A tester's tip sinks into a fruit and is pulled out again. This ring lies on the skin meanwhile and keeps the fruit down. It hangs on the end of a coil spring and touches nothing else until it has been pushed up.

- Spring: 24 mm outside diameter, 1.4 mm wire, open end coil. It must carry the ring without other fastening, and let it be pulled off for washing.
- Tips of up to 11.11 mm pass through the middle.
- Near the end of its 16.4 mm stroke the ring slides over a fixed plastic collar, 17.4 mm in diameter and 3.4 mm long, and stops against a step 20.8 mm across.
- The spring's end lies 4 mm above the skin, and the stop meets the ring 10 mm above the skin.
- Force: up to 13 N on the skin, which it must not cut.
- Juice, daily washing, no lubricant.
- 100 a year.

Everything here is round and slides dry in juice, so I turn it from acetal bar.

The spring's bore is 24 − 2 x 1.4 = 21.2 mm. I make the seat 21.6 mm and 2 mm long: the end coil springs open over it and grips, and a pull frees it. Above the seat the spigot narrows to 20.8 mm, so the other coils can close without rubbing.

The bore is 18 mm. It passes the largest tip with over 3 mm a side and runs on the 17.4 mm collar with 0.3 mm a side. That is loose enough for a ring that arrives slightly tilted on its spring. A small lead-in at the upper edge helps it on.

At the bottom a flange of 26 mm, 4 mm thick, carries the spring and presses on the fruit. Its inner edge has a 1 mm chamfer and its outer edge 0.8 mm, so 13 N doesn't cut the skin. The total height is 10 mm, where the stop meets it.

The part in build123d (millimetres):

```python
"""Stripper ring."""

from build123d import *

lead_in = 0.4
stripper_d = 24
stripper_wire = 1.4
spring_grip = 0.4
spring_seat_d, spring_seat_l, spring_guide_d = stripper_d - 2 * stripper_wire + spring_grip, 2, 20.8
foot_ring_d, foot_ring_t, foot_ring_h, foot_ring_bore = 26, 4, 10, 18


def section(*points):
    """Half a section through the z axis, from (radius, z) corners."""
    with BuildSketch(Plane.XZ) as half:
        Polygon(*points, align=None)
    return half.sketch


r, seat, guide, bore = foot_ring_d / 2, spring_seat_d / 2, spring_guide_d / 2, foot_ring_bore / 2
with BuildPart() as p:
    revolve(section(
        (bore + 1, 0), (r - 0.8, 0), (r, 0.8), (r, foot_ring_t), (seat, foot_ring_t), (seat, foot_ring_t + spring_seat_l),
        (guide, foot_ring_t + spring_seat_l + 1), (guide, foot_ring_h - lead_in), (guide - lead_in, foot_ring_h), (bore + lead_in, foot_ring_h),
        (bore, foot_ring_h - lead_in), (bore, 1),
    ))

result = p.part
```
